This part joins tyre, motor magnets and covers in the hub wheel of a small delivery robot. Axial positions count from the tyre's middle plane.

- Tyre: solid rubber, pushed on, free bore 127 mm, seat 48 mm wide, meant for a 130 mm seat.
- Magnet ring: 111.9 mm outside, 102 mm bore, 30 mm long, centred on the middle plane and bonded in. It needs a positive stop on one side.
- Stator: 101 mm outside; it must pass in from one end. Its air gap is only 0.5 mm.
- Two covers seat on the end faces at ±24 mm, with spigots 111.88 mm across and 2 mm long. Each has six M4 screws on a 122 mm circle, which reach 7 mm in.
- Loads: 18 N·m peak, 197 N wheel load, 158 N sideways at the tread.
- Outdoors, wet.
- 240 a year.

Everything here is round and must run true to a 0.5 mm air gap, so it is turned, from 6061 aluminium tube. The outside is 130 mm, which stretches the tyre by 3 mm, and the bore is 112 mm for both magnets and cover spigots.

A rib 3 mm wide with a 108 mm bore stops the magnet ring. It stands 2 mm proud, enough to catch the ring, and still lets the 101 mm stator through. Because of the rib, the bore is cut from both ends. The bond carries little: 18 N·m at 56 mm radius over about 10,500 mm² is 0.03 MPa.

The wall of 9 mm takes the M4 holes, with 3 mm left toward the bore and 2 mm toward the tyre. They are 9 mm deep, 2 mm more than the screws reach.

CAD program (CadQuery, mm):

```python
"""Rim."""

import cadquery as cq

RIM_D = 130
RIM_BORE = 112
RIM_HALF = 24
RIM_THREAD = 9
COVER_SCREW_R = 61
COVER_SCREWS = 6
RIB_BORE, RIB_W, ROTOR_HALF = 108, 3, 15  # the magnet ring stops on a rib in the rim
SIDES = (-1, 1)

RIM_OUTSIDE = [(RIM_D / 2 - 0.5, -RIM_HALF), (RIM_D / 2, 1 - RIM_HALF), (RIM_D / 2, RIM_HALF - 1), (RIM_D / 2 - 0.5, RIM_HALF)]
RIM_INSIDE = [(RIM_BORE / 2 + 0.5, -RIM_HALF), (RIM_BORE / 2, 0.5 - RIM_HALF), (RIM_BORE / 2, -ROTOR_HALF - RIB_W), (RIB_BORE / 2, -ROTOR_HALF - RIB_W),
              (RIB_BORE / 2, -ROTOR_HALF), (RIM_BORE / 2, -ROTOR_HALF), (RIM_BORE / 2, RIM_HALF - 0.5), (RIM_BORE / 2 + 0.5, RIM_HALF)]

rim = (
    cq.Workplane("XZ")
    .polyline([*RIM_OUTSIDE, *RIM_INSIDE[::-1]])
    .close()
    .revolve(360, (0, 0, 0), (0, 1, 0))
)
for s in SIDES:
    rim = rim.cut(
        cq.Workplane("XY")
        .workplane(offset=s * RIM_HALF)
        .polarArray(COVER_SCREW_R, 0, 360, COVER_SCREWS)
        .circle(4 / 2)
        .extrude(-s * RIM_THREAD)
    )

result = rim
```
